- Cross member beside a duct opening in a roof curb's deck. It holds the duct's flange and a strip of sealing tape; the bay on its other side is open.
- Datum: deck top and the opening's front edge.
- Clear span to the rear edge: 406.4 mm. There it is welded to a pan lip 16 mm deep.
- In front lies a shelf 1.5 mm thick and 27 mm wide, flush with the deck top. Its far edge turns down 25.4 mm, with the near face of that leg 25.5 mm from the opening. The member is welded to the shelf.
- The top must be flush with the deck and give the 19 mm tape a flat bed.
- Load: 98 N, spread along the tape.
- 1000 a year, in damp air.

The tape sets the width. A channel 25.4 mm wide in 1.5 mm sheet has 3 mm outside radii, which leave 19.4 mm flat for the 19 mm strip.

Both legs are 25.4 mm deep. They cover the pan lip's full 16 mm for welding, and the stress is only about 98 x 432/8/450 = 12 MPa.

At the front, the top stops at the shelf's edge so that the deck stays flush. The legs run on 25.5 mm beneath the shelf until they meet its turned-down leg, which gives the weld a proper landing. They are cut 3.75 mm down there, below the bend, so they pass under the shelf freely.

It is galvanised steel, laser cut and bent twice.

The part in CadQuery (millimetres):

```python
"""Inner support. z = 0 is the deck top; x runs rearward from mid-opening, so the opening's front edge is at x = -DUCT_W / 2."""

import cadquery as cq

INCH = 25.4
SHEET = 1.5
LEG = INCH  # depth of the turned-down legs
RELIEF = 2.5 * SHEET  # where bends meet at a corner
DUCT_W = 16 * INCH
WALL_ANGLE_W = 27  # width of the shelf in front of the opening
SUPPORT_W = INCH


def folded(width, leg, thickness, length):
    """A length of folded sheet along x; the inside radius is one thickness."""
    base = cq.Workplane("XY", origin=(0, 0, -leg))
    inside = (
        base.box(length, width - 2 * thickness, leg - thickness, centered=(True, True, False))
        .edges("|X and >Z")
        .fillet(thickness)
    )
    return (
        base.box(length, width, leg, centered=(True, True, False))
        .edges("|X and >Z")
        .fillet(2 * thickness)
        .cut(inside)
    )


tuck = WALL_ANGLE_W - SHEET  # its legs run on under the shelf
support = folded(SUPPORT_W, LEG, SHEET, DUCT_W + tuck).translate((-tuck / 2, 0, 0))
support = support.cut(
    cq.Workplane("XY", origin=(-DUCT_W / 2 - tuck, 0, 0)).box(2 * tuck, SUPPORT_W, 2 * RELIEF)
)

result = support
```
